This bracket reaches from the top of a hollow post to an upright sheet-metal guide that holds a cable chain. With the post's axis as zero, the post measures 80 mm along the reach and 120 mm across it. The guide is a channel open toward the post; the inside of its back stands 382 mm out, and its nearer flange is 67 mm to one side. A gusset, 8 mm thick, will support the bracket from below for 260 mm beyond the post's face. Chain, cables and guide weigh up to 400 N. The post's top should end up closed against dust. One per machine, 40 machines a year.

One flat plate can close the post and carry the guide at once. It is laser-cut from 10 mm S235 and lies on the post's top.

It measures 422 by 120 mm. The length runs from the post's far face, 40 mm behind the axis, to the inside of the guide's back at 382 mm, where its end is welded. The width is that of the post, so it covers the opening exactly and passes the guide's nearer flange with 7 mm to spare.

Even without the gusset, 400 N at 342 mm from the post's face gives 137 N m and 68 N/mm² in the 120 x 10 section. With the gusset, only the last 82 mm are free and the stress there falls to 16. A plain rectangle is enough: every neighbour is welded to a face or an edge.

The part in FreeCAD (millimetres):

```python
"""Chain arm. The origin is the middle of its underside, which lies on the post's top; the post's axis is at x = -171, and the guide is toward +x."""

import FreeCAD as App
import Part
from FreeCAD import Vector

CHAIN_ARM = (422, 120, 10)


def plate(w, h, thickness):
    """A rectangle about the origin."""
    return Part.makeBox(w, h, thickness, Vector(-w / 2, -h / 2, 0))


result = plate(*CHAIN_ARM)
Part.show(result)
```
